- Stands between a flat shelf and the tubular post of a satellite antenna on an indoor robot, and leads the antenna's cable down inside.
- Datum: the shelf's upper face, on the post's axis.
- Shelf: three M4 threads on an 80 mm circle. The shelf reaches only 53 mm from the axis at its nearest edge. A rubber ring, 21 mm across and 2 mm high, surrounds the cable's hole in the middle.
- Post: a tube of 34 mm outside and 25.5 mm bore, 60 mm long, whose lower end sits at 47 mm. An M4 set screw crosses its wall 14 mm above that end. The antenna's stem fills the tube from 34 mm above the same end.
- Cable: 2.5 mm thick, with a plug 8 mm across that is threaded down through the foot.
- Loads at the antenna, about 139 mm above the datum: 80 N sideways or 150 N down.
- It is in full view, in dry rooms. 200 are made a year.

The foot must spread a post's load onto three screws and stay hollow for the cable. That shape would need a mould or several joined pieces, or would turn most of a 104 mm bar to chips, so at 200 a year I print it in PA12, smooth it and paint it white.

A spigot, 25 mm across and 28 mm high, enters the post and ends 6 mm below the antenna's stem. Printing holds about ±0.3 mm, so a spigot drawn at 25.3 mm could reach 25.6 mm and not enter the 25.5 mm bore. At 25 mm even the thickest keeps 0.2 mm of play. Paint could use that up, so the spigot is masked when the foot is painted. The post rests on the shoulder at 47 mm. At the spigot's root the side load gives 80 N × 92 mm = 7.4 N·m. With its 13 mm cable bore the spigot has 1,422 mm³, so the stress is 5 MPa, low for PA12. A pocket in the spigot takes the set screw's tip, so the post can neither lift nor turn. The screw also presses the spigot against the bore's far wall, so that a thin one doesn't rattle.

Below, the 33 mm neck flares into a 104 mm flange. Walls are 3 mm. Three ribbed bosses carry the screws, whose heads sit on 4 mm of material. Bosses of 10 mm would leave only 0.8 mm between the heads' counterbores and the hollow, so they are 15 mm across, which leaves 3 mm there too.

The part in FreeCAD (millimetres):

```python
"""Antenna foot."""

import math
import FreeCAD as App
import Part
from FreeCAD import Vector

LEFT = Vector(1, 0, 0)
UP = Vector(0, 0, 1)
CLEAR = {3: 3.4, 4: 4.5, 5: 5.5}  # ISO 273 medium
FOOT_D, FOOT_RIM, FOOT_PCD, FOOT_NECK, FOOT_H, FOOT_SEAT = 104, 1, 80, 33, 47, 4
FLARE_Z, FLARE_R, FLARE_ANGLE, FOOT_EDGE_R = 26, 19, 80, 2.5
FOOT_WALL, FOOT_HOLLOW, FOOT_RECESS, FOOT_BOSS, FOOT_RIB = 3, 92, 1.2, 15, 2
SPIGOT_D, SPIGOT_BORE, SPIGOT_POCKET = 25, 13, (4.2, 9)  # unpainted; the pocket takes the tip of the post's set screw: across, radius of its floor
POST_GRUB = (14, 40)
SPIGOT_L = 28
GRUB_TURN = (60, 220)


def circle_of(d, count, start=0):
    return [(d / 2 * math.cos(a := math.radians(start + 360 * k / count)), d / 2 * math.sin(a)) for k in range(count)]


FOOT_HOLES = circle_of(FOOT_PCD, 3, 90)


def arc_points(x, z, r, start, sweep):
    """The start, middle and end of an arc about (x, z) in the XZ plane."""
    angles = [math.radians(start + sweep * t) for t in (0, 0.5, 1)]
    return [Vector(x + r * math.cos(a), 0, z + r * math.sin(a)) for a in angles]


def flare(wall):
    """The foot's curve from its neck down to its flange, wall inside the skin."""
    return arc_points(FOOT_NECK / 2 + FLARE_R, FLARE_Z, FLARE_R + wall, 180, FLARE_ANGLE)


def turned(edges):
    """The solid that a closed profile sweeps about the Z axis."""
    face = Part.Face(Part.Wire(edges))
    return face.revolve(Vector(0, 0, 0), UP, 360)


def foot_hollow():
    """The room inside the antenna's foot, which the lead runs through."""
    neck, bore, step = FOOT_NECK / 2 - FOOT_WALL, SPIGOT_BORE / 2, FOOT_H - FOOT_WALL
    curve = flare(FOOT_WALL)
    outline = Part.makePolygon([
        curve[2],
        Vector(FOOT_HOLLOW / 2, 0, FOOT_RECESS),
        Vector(FOOT_HOLLOW / 2, 0, 0),
        Vector(0, 0, 0),
        Vector(0, 0, FOOT_H + SPIGOT_L),
        Vector(bore, 0, FOOT_H + SPIGOT_L),
        Vector(bore, 0, step),
        Vector(neck, 0, step - neck + bore),
        curve[0],
    ])
    hollow = turned(outline.Edges + [Part.Arc(*curve).toShape()])
    bosses = [Part.makeCylinder(FOOT_BOSS / 2, 2 * FOOT_SEAT, Vector(x, y, 0)) for x, y in FOOT_HOLES]
    # ribs from the bosses to the flare
    length = (FOOT_PCD - FOOT_NECK - FOOT_BOSS) / 2
    corner = Vector(FOOT_PCD / 2 - FOOT_BOSS / 4 - length, -FOOT_RIB / 2, 0)
    rib = Part.makeBox(length, FOOT_RIB, FLARE_Z, corner)
    count = len(FOOT_HOLES)
    ribs = [rib.rotated(Vector(0, 0, 0), UP, 90 + 360 * k / count) for k in range(count)]
    for solid in bosses + ribs:
        hollow = hollow.cut(solid)
    return hollow.removeSplitter()


top, spigot = FOOT_H + SPIGOT_L, SPIGOT_D / 2
curve = flare(0)
edge = arc_points(FOOT_D / 2 - FOOT_EDGE_R, FOOT_RIM, FOOT_EDGE_R, 0, FLARE_ANGLE)
outline = Part.makePolygon([
    curve[0],
    Vector(FOOT_NECK / 2, 0, FOOT_H),
    Vector(spigot, 0, FOOT_H),
    Vector(spigot, 0, top - 1),
    Vector(spigot - 1, 0, top),
    Vector(0, 0, top),
    Vector(0, 0, 0),
    Vector(FOOT_D / 2, 0, 0),
    edge[0],
])
foot = turned(outline.Edges + [
    Part.Arc(*edge).toShape(),
    Part.LineSegment(edge[2], curve[2]).toShape(),
    Part.Arc(*curve).toShape(),
])
foot = foot.cut(foot_hollow())

for x, y in FOOT_HOLES:
    foot = foot.cut(Part.makeCylinder(CLEAR[4] / 2, FOOT_SEAT + 2, Vector(x, y, -1)))
    foot = foot.cut(Part.makeCylinder(4.3, 5, Vector(x, y, FOOT_SEAT)))

pocket = Part.makeCylinder(SPIGOT_POCKET[0] / 2, spigot, Vector(SPIGOT_POCKET[1], 0, FOOT_H + POST_GRUB[0]), LEFT)
foot = foot.cut(pocket.rotated(Vector(0, 0, 0), UP, GRUB_TURN[0]))

result = foot.removeSplitter()
Part.show(result)
```
